This piece slides down a pipette's nozzle and pushes the used tip off. Heights count from the nozzle's lower end.

- The tip's rim is at 7 mm, Ø5.2 inside and Ø6.9 mm outside. It must stay untouched until released, and it lets go within 1 mm.
- Nozzle: Ø5.5 mm at 10 mm, Ø8.3 mm at 91 mm, then a head Ø11.6 to Ø12 mm from 95.5 to 112.6 mm.
- A nut, Ø24.4 mm, sits from 110.3 to 124.9 mm.
- A steel rod, 15.8 mm off the axis, drives the sleeve 8 mm down and back. It is Ø2.5 mm from 119 mm up, with a Ø1.8 mm neck from 130.1 to 131.9 mm, sloped below. A clip on it presses down at 133 mm.
- Above 125.5 mm the body's wall is 19.2 mm from the axis.
- Up to 65 mm it must enter tubes of 14 mm bore.
- The push is up to 30 N.
- It comes off by hand and is washed in ethanol.
- 10,000 a year.

The sleeve is a slim tube, a cup above it over the nozzle's head, and an arm that passes the nut and reaches the rod. The tube ends at 12 mm, 5 mm above the tip's rim, so 3 mm of the travel push it off. Its end is Ø5.8 mm inside, which clears the nozzle and still lands on the rim.

The push comes in 15.8 mm off the axis: 30 N makes 470 N mm that tilt the sleeve. Four ribs in the cup run on the nozzle's head, with 0.1 to 0.25 mm of play a side. When the sleeve meets the tip, they overlap the head by 9.4 mm, and alone would let the tube's end swing nearly 4 mm. The end has only 0.3 mm of play there, so it leans on the nozzle, and ribs and end together hold the sleeve straight.

The arm's inner face is 13.2 mm from the axis, 1 mm clear of the nut. Its socket is slit for 11 mm, so a Ø1.9 mm throat can spring over the rod into the neck and pull off again. PP stands that bending and the ethanol.

It is injection moulded in two halves that part through the arm. The tube's bore tapers all the way, so its long core draws upward. Tube walls are 1.1 to 1.6 mm.

CAD program (CadQuery, mm):

```python
"""Ejector sleeve, upright as in use. z = 0 lies 125.5 mm above the nozzle's lower end."""

import math
import cadquery as cq

DRAFT = 0.6
BACK = 20.6
LUG_Z = 8
NOZZLE_HEAD_D = 12
EJECT_X = 15.8
EJECT_D = 2.5
CLIP_T = 0.5
ARM_TOP, ARM_D, ARM_FACE, SLEEVE_END, CUP_TOP = LUG_Z - CLIP_T, 5.4, EJECT_X - 2.6, -113.5, -15.6
NECK_D = 1.8
NECK_Z = 4.6
NECK_L = 1.8
SLIT_W = 1.2
SLIT_L = 11
SLEEVE_OUT = [(4.1, SLEEVE_END), (4.75, -98), (5.15, -80), (5.5, -40), (9.55, -36), (10.7, CUP_TOP)]  # radius, height
GUIDES, GUIDE_T, GUIDE_END = 4, 0.8, -38.5  # ribs in the cup that run on the nozzle's head and keep knocks off the arm
SLEEVE_IN = [(9.2, CUP_TOP), (8.1, -35.2), (4.4, -39), (2.9, SLEEVE_END)]
ARM = [(-34, 9, 3.8), (-27, 12, 4.1), (-20.5, 15.1, 4.6), (-14, 17.9, 5.7), (-10.5, 18.5, 5.6), (-7, EJECT_X + ARM_D / 2, ARM_D)]  # height, reach, width


def turned(*points, rounds=()):
    """A solid of revolution about z from (radius, height) corners; rounds are (corner's number, radius)."""
    section = cq.Sketch().polygon([*points, points[0]])
    for corner, radius in rounds:
        nearest = cq.selectors.NearestToPointSelector((*points[corner], 0))
        section = section.reset().vertices(nearest).fillet(radius)
    return cq.Workplane("XZ").placeSketch(section.reset()).revolve(360, (0, 0, 0), (0, 1, 0))


bore, throat = EJECT_D / 2 + 0.05, NECK_D / 2 + 0.05
slope = math.tan(math.radians(DRAFT))

sections = [
    cq.Workplane("XY", origin=(reach / 2, 0, z)).slot2D(reach, width).val()
    for z, reach, width in ARM
]
top_z, top_reach, top_width = ARM[-1]
arm = cq.Workplane(obj=cq.Solid.makeLoft(sections)).union(
    cq.Workplane("XY", origin=(top_reach / 2, 0, top_z))
    .slot2D(top_reach, top_width)
    .extrude(ARM_TOP - top_z)
)

# room for the nut, drawn at its wide side and narrowing to the middle
spread = ARM_D * slope
gap = (
    cq.Workplane("XZ", origin=(0, ARM_D, 0))
    .moveTo(-1 - spread, CUP_TOP - spread)
    .lineTo(ARM_FACE - 2.5, CUP_TOP - spread)
    .tangentArcPoint((ARM_FACE + spread, CUP_TOP + 2.5), relative=False)
    .lineTo(ARM_FACE + spread, ARM_TOP + 1 + spread)
    .lineTo(-1 - spread, ARM_TOP + 1 + spread)
    .close()
    .extrude(ARM_D, taper=DRAFT)
    .mirror("XZ", union=True)
)

# the socket: its slit end springs into the rod's neck
socket = turned(
    (0, -25),
    (bore + 0.15, -25),
    (bore - 0.02, NECK_Z),
    (throat, NECK_Z),
    (throat, NECK_Z + 0.8),
    (bore, NECK_Z + NECK_L),
    (bore, ARM_TOP),
    (0, ARM_TOP),
).translate((EJECT_X, 0, 0))

slit_foot = SLIT_W / 2 - SLIT_L * slope
slit = (
    cq.Workplane("YZ")
    .polyline([
        (-slit_foot, ARM_TOP - SLIT_L),
        (slit_foot, ARM_TOP - SLIT_L),
        (SLIT_W / 2, ARM_TOP),
        (-SLIT_W / 2, ARM_TOP),
    ])
    .close()
    .extrude(BACK)
)
arm = arm.cut(gap).cut(socket).cut(slit)

# the ribs are widest at the bottom of the cup
guide_spread = (CUP_TOP - GUIDE_END) * slope
guides = (
    cq.Workplane("XY", origin=(0, 0, GUIDE_END))
    .polarArray(NOZZLE_HEAD_D / 2 + 0.1 + 2, 0, 360, GUIDES)
    .rect(4 + 2 * guide_spread, GUIDE_T + 2 * guide_spread)
    .extrude(CUP_TOP - GUIDE_END, taper=DRAFT)
)

inside = turned(
    (0, CUP_TOP), *SLEEVE_IN, (0, SLEEVE_END), rounds=[(2, 2.5), (3, 3)]
).cut(guides)

result = (
    turned(
        (0, SLEEVE_END), *SLEEVE_OUT, (0, CUP_TOP),
        rounds=[(2, 300), (3, 300), (4, 2.5), (5, 4)],
    )
    .union(arm)
    .cut(inside)
)
```
